Each of the 30 slots in a 380 V motor's stator needs insulation between the steel core and the enamelled copper wires drawn into it. The slot is 168 mm long and widens from 5.9 mm at a radius of 50 mm to a round floor of 4.3 mm radius that ends at 67.5 mm; it must take 60 wires of 1.06 mm, a wedge closes it toward the bore with legs reaching 4 mm in along the sides, and the bundled coil ends begin 6 mm beyond each end of the core. The winding runs at an estimated 130 °C, with cut-outs at 150 °C, is soaked in varnish, and uses 90,000 of these parts a year.

Aramid paper stands the 150 °C at which the cut-outs open, and it is tough enough for wires to be pulled across it. At 90,000 a year a simple rectangle, cut on a steel-rule die and bent hot into a U, is the cheapest form.

The paper is 0.25 mm thick. Round the slot's 40 mm of wall it takes 10 mm² of about 125 mm², and each further 0.25 mm would take nearly as much again from the copper.

The U follows the sides and the round floor, so no wire touches steel there. It stays open toward the bore to let the coil in. Its sides run right up to the slot's inner end, where the wedge's legs overlap them by 4 mm and close the path to the core.

At 176 mm it is longer than the core and stands out by 4 mm at each end. That keeps the wires off the core's sharp edges and still ends 2 mm before the coil ends' bundle.

The part in OpenSCAD (millimetres):

```openscad
// Slot liner.

$fn = 96;

CORE_LONG = 168;
SLOTS = 30;
SLOT_R = [50, 67.5];
TOOTH = 4.6;
LINER = 0.25;
LINER_CUFF = 4;
SLOT_SPLAY = 180 / SLOTS;
SLOT_ROUND = (SLOT_R[1] * sin(SLOT_SPLAY) - TOOTH / 2) / (1 + sin(SLOT_SPLAY));
eps = 0.01;

// Half the width of a stator slot between parallel teeth.
function slot_half(radius, inset = 0) =
    radius * tan(SLOT_SPLAY) - (TOOTH / 2 + inset) / cos(SLOT_SPLAY);

// The slot's round floor, from the end of one straight side to the other.
function slot_floor(inset) =
    let (r = SLOT_ROUND - inset, sweep = 180 + 2 * SLOT_SPLAY)
    [for (i = [0 : $fn])
        let (a = -SLOT_SPLAY + sweep * i / $fn)
        [r * cos(a), SLOT_R[1] - SLOT_ROUND + r * sin(a)]];

// A pear-shaped slot that points along y, from that radius to its floor.
module slot_section(start, inset) {
    half = slot_half(start, inset);
    polygon(concat([[half, start]], slot_floor(inset), [[-half, start]]));
}

translate([0, 0, -LINER_CUFF])
    linear_extrude(height = CORE_LONG + 2 * LINER_CUFF)
        difference() {
            slot_section(SLOT_R[0], 0);
            slot_section(SLOT_R[0] - 1, LINER);
        }
```
